Background: a machine's switchgear stands in a sheet steel box, welded inside the base beside the oil tank. The box is still open below, and six cables have to come in there.

- The opening is 158 mm deep and 436 mm wide, inside a folded channel of 2 mm mild steel with 2 mm inner corner radii. Its front is closed by the base wall.
- Cables come up 96 mm behind the wall, at -82, -32, 6, 38, 80 and 117 mm from the box's middle.
- Each passes through a bought M20 x 1.5 gland with an 8 mm thread and a 24 mm hexagon, fitted from below. The fitter turns it through an opening in the base's opposite wall, so a nut inside would take a second fitter at the box's door.
- An M6 earth stud will be welded on the upper side.
- Oil mist and dust must stay out, and the glands must hold when cables are pulled.
- 150 machines a year.

The opening is closed for good, so I weld in a flat plate of the same mild steel as the box, 158 x 436 mm. The two rear corners are rounded to 2 mm to follow the channel's bends, which keeps the weld gap even.

Threads in the plate itself save six lock nuts and the second fitter. The box's own 2 mm sheet would hold little more than one turn of the 1.5 mm pitch. At 4 mm the plate holds 2.7 turns, and the gland's 8 mm thread still goes right through. Thicker plate would only add tapping time.

The laser cuts outline and holes, and the six holes are then tapped M20 x 1.5. The closest two are 32 mm apart. The hexagons measure 27.7 mm over their corners, so neighbours clear each other as they turn. The rest of the plate stays plain, which leaves a clean face for the earth stud.

The part in build123d (millimetres):

```python
"""Gland plate."""

from build123d import *

RIGHT = (1, 0, 0)
REAR = (0, 1, 0)
UP = (0, 0, 1)
ORIGIN = (0, 0, 0)
CUT = Mode.SUBTRACT
BASE_W = 630
WALL = 4
HALF = BASE_W / 2
SHEET = 2
DOOR_Y = 420
DOOR_W = 440
BOX_DEPTH = 160
BOX_END_T = 4
GLAND_X = -215
POWER_GLAND_YS = (537, 388, 500)
VALVE_GLAND_YS = (458, 426)
STAND_GLAND_Y = 338


def at(point, axis=UP, x_dir=None):
    """The place at a point whose z runs along axis."""
    return Location(Plane(origin=point, x_dir=x_dir or (UP if abs(Vector(axis).Z) < 1e-6 else RIGHT if abs(Vector(axis).X) < 1e-6 else REAR), z_dir=axis))


def holes(starts, along, *section):
    """Holes of one half section, (diameter, depth) from the mouth inward."""
    face = Face(Wire.make_polygon([ORIGIN, *((d / 2, 0, z) for d, z in section)]))
    with Locations(*[at(start, along) for start in starts]):
        add(Solid.revolve(face, 360, Axis.Z), mode=CUT)


def bore(starts, along, d, depth):
    holes(starts, along, (d, 0), (d, depth), (0, depth))


def make_box_roof():
    with BuildPart() as part:
        with BuildSketch() as sketch:
            Rectangle(BOX_DEPTH - SHEET, DOOR_W - 2 * SHEET, align=(Align.MIN, Align.CENTER))
            fillet(sketch.vertices().group_by(Axis.X)[-1], SHEET)
        extrude(amount=BOX_END_T)
    return part.part


with BuildPart() as part:
    add(make_box_roof())
    bore([(GLAND_X + HALF - WALL, y - DOOR_Y, 0) for y in (*POWER_GLAND_YS, *VALVE_GLAND_YS, STAND_GLAND_Y)], UP, 20, BOX_END_T)  # M20 x 1.5

result = part.part
```
